Design the hub of a small drive wheel for a floor robot. All positions are from the wheel's middle plane.

- The tyre is a soft rubber, moulded over the hub, 68 mm across and 17 mm wide. It must not creep round.
- The axle is a 5 mm steel shaft, knurled where it is pressed into the hub next to the gear case, with a hexagon head, 7 mm across flats and 3 mm high. The head's underside lies 4.5 mm to the inner side.
- On the outer side the axle enters a gear case whose face lies at 9.2 mm. The hub must not rub on it, though the axle has 0.2 mm of end play either way.
- Peak torque is 0.6 N m, and the tyre carries up to 17 N.
- The wheel must run true without further fastenings.
- Two per robot, 100,000 a year.

The torque goes through the axle's hexagon. Each flat pushes square to itself, close to its corner, with a lever of only 1.35 mm: 600 N mm / (6 x 1.35 mm) is 74 N on each flat. Over half a flat, 2 mm long and 3 mm deep, that is 12 MPa on average and 24 MPa at the corner. A close pocket 3 mm deep in moulded ABS, which yields at about 40 MPa, takes that.

To run true, the hub must grip the shaft at two places far apart. The hexagon is one. The other is the bore's far end, 4.96 mm across next to the gear case. From there the bore widens by its draft, so the core pulls out and the shaft enters easily. A boss that ended only 0.2 mm short of the case could rub, since the axle's end play can take up all of that. So it ends 0.5 mm short, at 8.7 mm, and always keeps at least 0.3 mm.

The rim is 58 mm across and 2 mm thick, on a 2.2 mm web with six ribs on the gear case's side. Solid plastic would sink and distort. Six keys, 1 mm high, stand on the rim and stop the tyre from creeping.

The model, in build123d:

```python
"""Wheel hub."""

import math
from build123d import *

THIN = 2.0
DRAFT = 0.6
PRESS = 0.04  # on the diameter under a knurl; the knurl stands 0.1 higher and is not drawn
PLAY = 0.2  # running clearance between mouldings
JOURNAL = 5
HEX = 7
WHEEL_W = 17
TRACK = 115
HUB_R = 29
ARM_Y = 124.2


def sin(angle):
    return math.sin(math.radians(angle))


def cos(angle):
    return math.cos(math.radians(angle))


def tan(angle):
    return math.tan(math.radians(angle))


def polar(r, angle, about=(0, 0)):
    return about[0] + r * cos(angle), about[1] + r * sin(angle)


def polygon(points, radius=0):
    """A face through the points, facing +z; a third number is that corner's own radius."""
    if sum(a[0] * b[1] - b[0] * a[1] for a, b in zip(points, [*points[1:], points[0]])) < 0:
        points = points[::-1]
    face = Face(Wire.make_polygon([p[:2] for p in points]))
    for p in points:
        if r := p[2] if len(p) > 2 else radius:
            face = face.fillet_2d(r, [face.vertices().sort_by_distance((*p[:2], 0))[0]])
    return face


def rect(xs, ys, radius=0, grow=0):
    (x0, x1), (y0, y1) = sorted(xs), sorted(ys)
    return polygon([(x0 - grow, y0 - grow), (x1 + grow, y0 - grow), (x1 + grow, y1 + grow), (x0 - grow, y1 + grow)], radius and radius + grow)


def about(middle, half):
    return middle - half, middle + half


def disc(d, at=(0, 0)):
    return Face(Wire.make_circle(d / 2, Plane((*at, 0))))


def hexagon(flats):
    return polygon([polar(flats / 2 / cos(30), 60 * k) for k in range(6)])


def prism(face, z0, z1, draft=DRAFT):
    """The face at z0, extruded to z1, narrowing by the draft (widening, if that is negative)."""
    way = (0, 0, 1 if z1 > z0 else -1)
    solid = Solid.extrude(face.face().moved(Pos(0, 0, z0)), (0, 0, z1 - z0))
    if not draft:
        return solid
    return solid.draft([f for f in solid.faces() if abs(f.normal_at().Z) < 0.5], Plane((0, 0, z0), z_dir=way), draft)


def rod(at, d, z0, z1, draft=0):
    """A round pin or hole of diameter d at z0."""
    plane, length = Plane((*at, z0), x_dir=(1, 0, 0), z_dir=(0, 0, z1 - z0)), abs(z1 - z0)
    return Solid.make_cone(d / 2, d / 2 - length * tan(draft), length, plane) if draft else Solid.make_cylinder(d / 2, length, plane)


def bore(at, d, z0, z1):
    """A moulded hole, d across at z1 and open toward z0."""
    return rod(at, d, z1, z0, -DRAFT)


def rib(a, b, z0, z1, t=1.6):
    """A drafted rib from a to b, t thick at its free edge z1."""
    turn = math.degrees(math.atan2(b[1] - a[1], b[0] - a[0]))
    return Pos(*a) * Rot(0, 0, turn) * prism(rect((0, math.dist(a, b)), about(0, t / 2)), z1, z0, -DRAFT)


def cut(*solids):
    add(list(solids), mode=Mode.SUBTRACT)


AXLE_HEAD = -(ARM_Y - TRACK + WHEEL_W / 2) + 4  # the underside of the axle's head, measured from the gear case's face


def hub_rim():
    """The hub's outside, with six keys for the tyre."""
    face = disc(2 * HUB_R) + [Rot(0, 0, a) * rect((HUB_R - 1, HUB_R + 1), about(0, 1.2)) for a in range(0, 360, 60)]
    return prism(face, 0, WHEEL_W / 2) + prism(face, 0, -WHEEL_W / 2)


HUB_SEAT = AXLE_HEAD + ARM_Y - TRACK
HUB_END = ARM_Y - TRACK - PLAY - 0.3  # the axle's end play can take up 0.2 of this gap to the gear case


def hub_bore():
    """It grips the axle next to the gear case; the hexagon grips at the other end."""
    return bore((0, 0), JOURNAL - PRESS, HUB_SEAT, HUB_END)


with BuildPart() as p:
    half, head = WHEEL_W / 2, HUB_SEAT
    add(hub_rim())
    cut(*(rod((0, 0), 2 * (HUB_R - THIN), s * 1.1, s * half, -DRAFT) for s in (1, -1)))
    add([rod((0, 0), 9, HUB_END, 0, -DRAFT), rod((0, 0), 11.4, head - 3, 0, -DRAFT)])
    add([Rot(0, 0, a) * rib((4, 0), (HUB_R - 1, 0), 0, half - 2, 1.2) for a in range(30, 360, 60)])
    cut(prism(hexagon(HEX - PRESS), head - 3, head, 0), hub_bore())

result = p.part
```
